A waterjet robot carries a coil of steel water tube beside its shoulder, and one bracket on the turning column must hold it. Measure from the middle of the column's vertical mounting face (95 × 43 mm, M8 threads at x ±32), x forward, y up, z outward. The reel, 172 mm across, sits on an outward face at z 225 to 235, its axis at x 130, y 234, with one M12 and four M6 on an 82 mm circle. A cable tube runs behind it at z 195, on 29 mm clips with M6 screws at (71, 163) and (56, 131). A water-tube clamp hangs from a downward face at x −34, y 49, z 197, on two M6, 20 mm apart along z. Above y 60 stay beyond z 190, where the arm swings past. Reel and coil weigh 0.9 kg; the column turns at 200°/s, in spray. 1,500 a year.

The load is light: 0.9 × 9.81 × 0.25 = 2.2 Nm at the column, to which the bracket's own 2.7 kg adds 2.7 × 9.81 × 0.154 = 4.1 Nm. Together they stress the 100 × 5 mm sheet at its root to 6,300 / 417 = 15 MPa, where 304 yields at about 200. What matters is that the reel does not shake at the end of a long reach, and that nothing rusts. One piece of 5 mm stainless 304, laser cut and bent three times, does this without paint or welds.

The arm's sweep dictates the path. From a foot on the column, a shelf runs outward below the swinging arm, its underside at y 49. Beyond the arm a back plate turns upward, with its faces at z 224 and 229. The reel bolts to the outer face and the cable tube's clips stand on the inner one, so one plate serves both. The tube clamp hangs under the shelf.

The shelf is the springy part. A flange bent down along its rear edge from z 30 to 125 stiffens it, 28 mm deep at the outer end and 55 mm near the column, where the bending is greatest. The shelf's last 94 mm, out to the back plate's bend, is plain sheet that widens to 145 mm. The back plate is cut away to a slanting shape round its holes. Two extra 6.6 mm holes take straps for the tube that feeds the coil.

The part in CadQuery (millimetres):

```python
"""Reel bracket."""

import math
import cadquery as cq

CLEAR = {3: 3.4, 4: 4.5, 5: 5.5, 6: 6.6, 8: 9, 10: 11, 12: 13.5, 16: 18}


def polar(r, angle):
    return r * math.cos(math.radians(angle)), r * math.sin(math.radians(angle))


def circle_of(count, diameter, first):
    return [polar(diameter / 2, first + 360 * k / count) for k in range(count)]


def corner(plane, x, y):
    """Selects the edge through the sheet at a corner of a panel."""
    return cq.selectors.NearestToPointSelector(plane.toWorldCoords((x, y, THICKNESS / 2)).toTuple())


THICKNESS = 5
CLAMP_SCREWS = [(-10, 0), (10, 0)]
REEL_LUG_BOLTS = [(-32, 0), (32, 0)]
GUIDE_LEAN = 26
GUIDE_CLIPS = (135, 170)
LOWER_REEL_AT, SHOULDER_AT, SPIRAL_CLAMP_AT = (175, -35), (225, -35), (187, 84)  # the reel and the arm's shoulder axis, on the back plate; the water tube's clamp, under the shelf
REEL_SCREWS = circle_of(4, 82, 55)  # they take the coil's torque
TUBE_TIES = [(84, -52), (100, -16)]  # holes for the straps of the tube that feeds the coil

# each panel's plane lies beyond its bend, with an inside radius of 5
SHELF = cq.Plane(origin=(50, 54, 10), xDir=(0, 0, 1), normal=(0, -1, 0))
GUSSET = cq.Plane(origin=(-60, 44, 125), xDir=(0, -1, 0), normal=(1, 0, 0))
BACK = cq.Plane(origin=(95, 59, 224), xDir=(0, 1, 0), normal=(0, 0, 1))

back_holes = [(LOWER_REEL_AT[0] + u, LOWER_REEL_AT[1] + v) for u, v in REEL_SCREWS]
back_holes += TUBE_TIES
for clip in GUIDE_CLIPS:
    u, v = polar(clip, 180 - GUIDE_LEAN)
    back_holes.append((SHOULDER_AT[0] + u, SHOULDER_AT[1] + v))

reel_back = (
    cq.Workplane(BACK)
    .polyline([(0, 0), (20, 0), (85, -84), (218, -84), (218, 0), (12, 145), (0, 145)])
    .close()
    .pushPoints([LOWER_REEL_AT])
    .circle(CLEAR[12] / 2)
    .pushPoints(back_holes)
    .circle(CLEAR[6] / 2)
    .extrude(THICKNESS)
    .edges(corner(BACK, 85, -84))
    .fillet(20)
    .edges(corner(BACK, 218, -84))
    .fillet(12)
    .edges(corner(BACK, 218, 0))
    .fillet(10)
)

reel_gusset = (
    cq.Workplane(GUSSET)
    .polyline([(0, 0), (18, 0), (45, 95), (0, 95)])
    .close()
    .extrude(THICKNESS)
    .edges(corner(GUSSET, 18, 0))
    .fillet(4)
    .edges(corner(GUSSET, 45, 95))
    .fillet(4)
)

reel_shelf = (
    cq.Workplane(SHELF)
    .polyline([(0, 0), (20, 0), (190, -45), (209, -45), (209, 100), (0, 100)])
    .close()
    .pushPoints([(SPIRAL_CLAMP_AT[0] + x, SPIRAL_CLAMP_AT[1]) for x, _ in CLAMP_SCREWS])
    .circle(CLEAR[6] / 2)
    .extrude(THICKNESS)
)

foot = (
    cq.Workplane("XY")
    .polyline([(-50, -22), (50, -22), (50, 44), (-50, 44)])
    .close()
    .pushPoints(REEL_LUG_BOLTS)
    .circle(CLEAR[8] / 2)
    .extrude(THICKNESS)
    .edges("|Z and <Y")
    .fillet(6)
)

# bends: foot to shelf, shelf to gusset, shelf to back
shelf_bend = (
    cq.Workplane("XZ", origin=(0, 44, 0))
    .center(0, 2.5)
    .rect(100, THICKNESS)
    .revolve(90, (0, 7.5), (1, 7.5))
)
gusset_bend = (
    cq.Workplane("YZ", origin=(-50, 51.5, 77.5))
    .rect(THICKNESS, 95)
    .revolve(90, (-7.5, 0), (-7.5, 1))
)
back_bend = (
    cq.Workplane("XY", origin=(22.5, 51.5, 219))
    .rect(145, THICKNESS)
    .revolve(90, (0, 7.5), (-1, 7.5))
)

result = (
    foot.union(shelf_bend)
    .union(reel_shelf)
    .union(gusset_bend)
    .union(reel_gusset)
    .union(back_bend)
    .union(reel_back)
)
```
